Enamelled wire is wound round the four poles of a generator's rotor, and where it turns across a pole's end it would lie on the sharp edges of a copper plate. Something must stand between: the pole is 80 mm wide, and the coil covers it from 48 to 108 mm from the shaft's axis. It has to bear the winding tension, insulate, take varnish and stay put at 1,500 rpm, and 2,400 are needed a year.

The wire needs a rounded, insulating bed as wide as the pole and as high as the coil. That is a plain block, 80 mm wide and 60 mm high, and I see no reason to make it more.

G10 laminate is stiff enough not to crush under the winding, and varnish bonds to it. At about 70 g, the block pulls outward with 0.07 x 0.078 x 157² = 135 N, which the coil round it and the varnish hold easily.

All four upright edges are rounded by 3.5 mm, so the wire never meets a corner and the block fits either way round. Two such radii take 7 mm, which sets the thickness at 8.

Since the section is the same over the whole height, the block is sawn to length from round-edged strip. Nothing else has to be cut, drilled or moulded.

The model, in build123d:

```python
"""Pole block. Rounds a pole's end for its coil."""

import math
from build123d import *

POLE_W = 80
SHOE_R = 108
COIL_FOOT = 48
POLE_BLOCK_T = 8
POLE_BLOCK_R = 3.5
ADD = Mode.ADD
WAYS = {"x": (1, 0, 0), "y": (0, 1, 0), "z": (0, 0, 1), "-x": (-1, 0, 0), "-y": (0, -1, 0), "-z": (0, 0, -1)}


def spot(axis, level, u, v):
    return Vector({"x": (level, u, v), "y": (u, level, v), "z": (u, v, level)}[axis[-1]])


def rect(u0, u1, v0, v1, radius=0):
    return [(u0, v0, radius), (u1, v0, radius), (u1, v1, radius), (u0, v1, radius)]


def pad(centre, width, height, radius=0):
    return rect(centre[0] - width / 2, centre[0] + width / 2, centre[1] - height / 2, centre[1] + height / 2, radius)


def track(points, radii, closed=False):
    """Straight runs through points, joined by arcs."""
    stations = []
    for k, (point, radius) in enumerate(zip(points, radii)):
        if radius:
            back, ahead = (points[k - 1] - point).normalized(), (points[(k + 1) % len(points)] - point).normalized()
            half = math.radians(back.get_angle(ahead)) / 2
            reach, rise = radius / math.tan(half), radius / math.sin(half) - radius
            stations.append([point + back * reach, point + (back + ahead).normalized() * rise, point + ahead * reach])
        else:
            stations.append([point])
    edges = []
    for k, station in enumerate(stations):
        if len(station) == 3:
            edges.append(Edge.make_three_point_arc(*station))
        start = stations[(k + 1) % len(stations)][0]
        if (closed or k < len(stations) - 1) and (start - station[-1]).length > 1e-6:
            edges.append(Edge.make_line(station[-1], start))
    return Wire(edges)


def sketch(axis, level, corners):
    """A face across an axis; a third number rounds that corner."""
    return Face(track([spot(axis, level, *c[:2]) for c in corners], [sum(c[2:]) for c in corners], closed=True))


def prism(axis, start, end, *outlines, mode=ADD):
    extrude([sketch(axis, min(start, end), corners) for corners in outlines], abs(end - start), dir=WAYS[axis], mode=mode)


with BuildPart() as block:
    prism("z", COIL_FOOT, SHOE_R, pad((0, 0), POLE_BLOCK_T, POLE_W, POLE_BLOCK_R))

result = block.part
```
